The underside of a toy's hand-held remote has a bay for three AAA cells, and a removable door must close it flush and keep the cells in place when the remote is dropped. With the bay's centre and the remote's outer bottom surface as datum (z into the case), the door's recess is 36.1 × 68.3 mm with corners of 3 mm radius and 1.4 mm deep, the longer side along y, and two bosses for 1.7 × 6 mm pan-head screws end at x 0, y ±30, z 2.9, in pockets at least 6.4 mm wide. The cells lie along y at 10.7 mm pitch with their undersides at z 1.95; production is 200,000 a year.

A plate as thick as the recess is deep lies flush, so the door is 1.4 mm thick and 35.8 × 68 mm, with 0.15 mm of gap all round.

The screw heads are the difficulty: at about 1.4 mm high, they would go right through such a thin plate. Around each screw the door therefore deepens into a 6 mm cup that reaches in to z 2.9 and bears on the boss. A 3.6 mm counterbore, 1.7 mm deep, sinks the head below the surface and leaves 1.2 mm of plastic under it. The screw then bites 4.8 mm into the boss.

Two low ribs cross under all three cells at y ±12 and end 0.05 mm short of them. In a drop the cells land on the ribs at once instead of gaining speed. Moulded in ABS, the door leaves its tool straight, with cups and ribs on the same side.

The model, in CadQuery:

```python
"""Cell door. The bay's centre lies at x 12.9, y 0 here; z 0 is the remote's outer bottom surface, and z runs into the case."""

import math
import cadquery as cq

DRAFT = 1.0
CLEAR = 1.9
HEAD_ROOM = 3.6
BAY_X = (-3.2, 29)
AAA_D = 10.3
AAA_PITCH = 10.7
AAA_Z = 7.1
DOOR_X, DOOR_HALF, DOOR_THICK, DOOR_SCREW_Y, DOOR_CUP = (-5, 30.8), 34, 1.4, 30, (6, 2.9)
BAY_MIDDLE = sum(BAY_X) / 2


def pair(x, y):
    return [(x, -y), (x, y)]


def lean(height, draft=DRAFT):
    return abs(height) * math.tan(math.radians(draft))


DOOR_SCREWS = pair(0, DOOR_SCREW_Y)  # from the bay's centre

door = (
    cq.Workplane("XY", origin=(sum(DOOR_X) / 2, 0, 0))
    .box(DOOR_X[1] - DOOR_X[0], 2 * DOOR_HALF, DOOR_THICK, centered=(True, True, False))
    .edges("|Z")
    .fillet(3)
)

inside = cq.Workplane("XY", origin=(BAY_MIDDLE, 0, DOOR_THICK))

cup_height = DOOR_CUP[1] - DOOR_THICK
cup = cq.Solid.makeCone(DOOR_CUP[0] / 2, DOOR_CUP[0] / 2 - lean(cup_height), cup_height)
door = door.union(inside.pushPoints(DOOR_SCREWS).eachpoint(lambda loc: cup.moved(loc), True))

door = (
    door.faces("<Z")
    .workplane(origin=(BAY_MIDDLE, 0, 0))
    .pushPoints(DOOR_SCREWS)
    .cboreHole(CLEAR, HEAD_ROOM, 1.7)
)

rib_height = AAA_Z - AAA_D / 2 - 0.05 - DOOR_THICK
door = door.union(
    inside.pushPoints(pair(0, 12)).box(3 * AAA_PITCH - 2, 1.2, rib_height, centered=(True, True, False))
)

result = door
```
